A drilling machine's cross beam is a rectangular tube, twisted by the drill's thrust. This part sits inside near each end and must keep the section from lozenging.

All positions are from the centre of the tube's section.

- Tube: 250 deep, 400 high, wall 16. Nominal inside corner radius is 8, often larger as rolled.
- The part goes in from the open end and sits 275 inside it, within arm's reach. It must hold all four walls.
- Twist: 7.5 kN acting 490 ahead of the centre, 3.7 kN m.
- Lines pass through: a 14 mm cable, central and 150 below; two 4 mm leads, 40 forward and 110 below; a 4 mm tube, 40 rearward and 117 below.
- On one side a motor ends 241 from the tube's end.
- The beam is stress-relieved afterwards.
- Quantity: 48 a year.

Each plate is cut to suit its tube. The bore is nominally 218 x 368, but a hot-rolled tube may be 1% small outside, which leaves a bore of 215.5 x 364, and a plate for the nominal bore, 216 x 366, would be up to 2 too large to go in. Before a beam's two blanks are cut, its bore is measured from each end as far as the plate's place. The depth is taken from a square that stands on the floor and touches the front wall, since the tube may lean. The plate is 2 smaller each way than the least found: the program takes the measured bore, and holds the nominal one until then. The plate stands on the floor and against the front wall, leaving a gap at the other two for weld, 2 mm where the bore is tightest. The corners are cut off by 20, which clears an inside radius of up to 20; where the tube measures rounder, they are cut off by its radius.

One round port of 120, centred 100 below the middle, passes every line. The 14 mm cable runs lowest, and nothing holds it up between the two plates: it sags on to the port's edge, and on bare cut steel it would chafe as the beam travels. So rubber edge strip, 1.5 thick, is fitted round the port after the stress relief and before the cable is drawn in. It leaves 117 clear, which still passes every line.

Strength is no issue. The twist gives a shear flow of 3.7 x 10⁶ / (2 x 234 x 384) = 21 N/mm, or 4.5 kN across the plate. Beside the port 96 mm remain, so 6.35 plate sees about 7 MPa. The thickness serves the welds.

It is a flat laser-cut blank in S235, with no machining.

The model, in OpenSCAD:

```openscad
// Beam bulkhead. Keeps the beam's section square under the drill's thrust. It stands on the floor, against the face, and is welded to all four walls.

$fn = 192;

THICK = 6.35;
BEAM_DEEP = 250;
BEAM_Z = 1160;
BEAM_H = 400;
BEAM_WALL = 16;
BORE_DEEP = 218;  // nominal; enter the least measured in the beam's tube before its two blanks are cut
BORE_H = 368;
BULKHEAD_GAP = 2;
BULKHEAD_SNIPE = 20;  // or the tube's inside radius, where that measures more
BULKHEAD_PORT = 120;  // takes rubber edge strip after the stress relief
BULKHEAD_PORT_Z = 1060;

front = BEAM_WALL - BEAM_DEEP / 2;
low = BEAM_WALL - BEAM_H / 2;

// A rectangle from the origin, with its four corners cut off at 45 degrees.
module sniped(w, h, snipe) {
    hull() {
        translate([snipe, 0]) square([w - 2 * snipe, h]);
        translate([0, snipe]) square([w, h - 2 * snipe]);
    }
}

module bulkhead() {
    rotate([90, 0, 90])
        linear_extrude(THICK, center = true)
            difference() {
                translate([front, low])
                    sniped(BORE_DEEP - BULKHEAD_GAP, BORE_H - BULKHEAD_GAP, BULKHEAD_SNIPE);
                translate([0, BULKHEAD_PORT_Z - BEAM_Z])
                    circle(d = BULKHEAD_PORT);
            }
}

bulkhead();
```
